Inside a pool cleaner, this holds two filter panels and 1 kg of wet debris, and drops out from below for emptying; 30,000 a year. Datum: the inner face of the bottom lid and the cleaner's middle, x across. A foam gasket on the lid, 4 thick, seals its lower edge and wants about 30 % squeeze; the gasket spans 138 to 146.5 in x and 79 to 100.5 in y, on both sides of the middle. The panels, 284 wide, 145 high and 16 thick, stand at y = 80 to 96 on both sides, and water passes them outward. Hooks at the panels' lower corners, 2.2 thick, reach out under the carrier's end walls and catch at 13.5. A motor housing 95 wide hangs down the middle to 57.5; its shaft and cord leave it toward both ends. The lid's inlet cover reaches up to 52.2 and has to be held down. The room is 301 by 205, with stops overhead at 150.5 against the pump's suction.

The motor housing takes the middle, so the carrier is a saddle: a bridge over the inlets with a dirt chamber on each side. The bridge's underside is at 53, just over the inlet cover, which it keeps in place. Its trough is 103 wide or more and open at both ends, for the shaft and the cord.

Each chamber is about 285 x 25 x 145 mm, so the two hold 2 litres, ample for 1 kg of wet debris. The bottom is open, and the dirt falls out once the lid is off.

The long sides are open too. The panels slide up into guides at the ends and form those walls themselves; notches and beads take their hooks.

It is injection-moulded in ABS with 2.5 mm walls, all drawn vertically. The lower edge stands 2.8 above the lid, which squeezes the gasket by 30 %, and the top meets the stops.

CAD program (FreeCAD, mm):

```python
"""Filter carrier. z = 17.5 is the inner face of the bottom lid."""

import math
import FreeCAD as App
import Part
from FreeCAD import Vector

WALL, DRAFT, LEAST_DRAFT = 2.5, 1.0, 0.6
CARRIER_X, CARRIER_Y, CARRIER_LOW, CARRIER_TOP = 145, 100, 20.3, 168
SADDLE_Y, SADDLE_Z = 55, 70.5
PANEL_IN = 80
PANEL_OUT = 96
PANEL_RIM = 2.2
BEAD_Z = 31


def rect(z, u0, u1, v0, v1, grow=0):
    """A closed rectangle at height z, moved outward by grow."""
    u0, u1 = min(u0, u1) - grow, max(u0, u1) + grow
    v0, v1 = min(v0, v1) - grow, max(v0, v1) + grow
    return Part.makePolygon([Vector(u0, v0, z), Vector(u1, v0, z), Vector(u1, v1, z), Vector(u0, v1, z), Vector(u0, v0, z)])


def lean(length, draft=DRAFT):
    return abs(length) * math.tan(math.radians(draft))


def prism(start, end, u0, u1, v0, v1, draft=0):
    """The rectangle extruded along z; a positive draft narrows it toward the end."""
    if not draft:
        return Part.makeBox(abs(u1 - u0), abs(v1 - v0), end - start, Vector(min(u0, u1), min(v0, v1), start))
    return Part.makeLoft([rect(start, u0, u1, v0, v1), rect(end, u0, u1, v0, v1, -lean(end - start, draft))], True, True)


def carrier_block(inset=0):
    x, y = CARRIER_X - inset, CARRIER_Y + 4 * inset
    return prism(CARRIER_LOW, CARRIER_TOP - inset, -x, x, -y, y, LEAST_DRAFT)


def saddle(inset=0):
    low, high = SADDLE_Z + inset, CARRIER_TOP + 9
    slope = 2 / (high - SADDLE_Z)
    side = inset * math.hypot(1, slope)  # the inset of a sloping side, measured along y
    y_low = SADDLE_Y - 1 + slope * inset - side
    y_high = SADDLE_Y + 1 - side
    profile = Part.makePolygon([
        Vector(-160, -y_low, low), Vector(-160, y_low, low),
        Vector(-160, y_high, high), Vector(-160, -y_high, high),
        Vector(-160, -y_low, low),
    ])
    body = Part.Face(profile).extrude(Vector(320, 0, 0))
    corners = [e for e in body.Edges if e.BoundBox.XLength > 300 and e.CenterOfMass.z < low + 1]
    return body.makeFillet(10 - inset, corners)


slant = lean(CARRIER_TOP - CARRIER_LOW, LEAST_DRAFT)
room = carrier_block(WALL).cut(saddle())
for u in (-1, 1):
    for v in (-1, 1):  # guides of the panels
        room = room.cut(prism(CARRIER_LOW, CARRIER_TOP, u * (CARRIER_X - 6), u * 150,
                              v * (PANEL_OUT + 0.2 + slant), v * 120, -LEAST_DRAFT))
        room = room.cut(prism(CARRIER_LOW, CARRIER_TOP, u * (CARRIER_X - 6), u * 150,
                              v * (PANEL_IN - 1.2 - slant), v * (PANEL_IN - 0.2 - slant), -LEAST_DRAFT))
    room = room.cut(prism(CARRIER_TOP - 9, CARRIER_TOP, -150, 150, u * (PANEL_OUT + 0.4), u * 120, -LEAST_DRAFT))

carrier = carrier_block().cut(room).cut(saddle(WALL))
for u in (-1, 1):
    for v in (-1, 1):  # a notch and a bead for each hook
        across = (v * (PANEL_IN - 0.3), v * (PANEL_OUT + 0.3))
        carrier = carrier.fuse(prism(CARRIER_LOW + 4, BEAD_Z, u * (CARRIER_X - 1), u * (CARRIER_X + 0.7), *across, DRAFT))
        carrier = carrier.cut(prism(CARRIER_LOW, CARRIER_LOW + PANEL_RIM + 0.2, u * (CARRIER_X - 4), u * 150, *across))

result = carrier
Part.show(result)
```
